In the tilt linkage of a 600 kg glass lifter, a pair of rockers guides the knee where a hydraulic cylinder works two links. Each pair swings on a common boss, 55 mm outside and 93 mm long, centred on the machine's middle plane. The knee pin is 30 mm thick and lies 220 mm from the boss's axis. The links' outer faces stand 30.5 mm from the middle plane, and the boom's nose plates begin at 50 mm, so each rocker runs between them. At the relief valve's 180 bar, the pair carries up to 76 kN along its length, as push or pull. Two per machine, 300 a year, outdoors.

With a pin at each end the load runs straight along the rocker, so a flat, straight bar is the right shape. Each one takes 38 kN.

I use 12 mm S355 plate, laser-cut. It sits from 31 to 43 mm off the middle plane: half a millimetre from the link and 7 mm from the nose plate.

The knee end is 60 mm wide round a 30 mm hole. In pull, 30 × 12 = 360 mm² remains beside the hole, which gives 106 MPa, and the pin presses on the hole with the same figure. In push, buckling is far off at this length.

The boss end is 80 mm wide, as its hole is 55.4 mm. The rim of 12 mm is room for the weld all round the boss. The sides taper between the two ends. Both knee holes are reamed together after welding, so that the pin runs true. The laser cuts them at 29 mm, as the program draws them: cut at the finished 30 mm, they would leave nothing to ream.

The part in OpenSCAD (millimetres):

```openscad
// Rocker. The boss's axis is at the origin; the plate is drawn from z = 0, and on the machine it starts 31 mm from the middle plane.

$fn = 96;

PLATE = 12;
ROCKER_L = 220;
EYE_R = 32;
TILT_BOSS = [30, 55, 93];
KNEE_CUT = 29;  // reamed to 30 together with the other rocker's, after welding

module rocker() {
    linear_extrude(PLATE)
        difference() {
            hull() {
                circle(EYE_R + 8);
                translate([ROCKER_L, 0]) circle(EYE_R - 2);
            }
            circle(d = TILT_BOSS[1] + 0.4);
            translate([ROCKER_L, 0]) circle(d = KNEE_CUT);
        }
}

rocker();
```
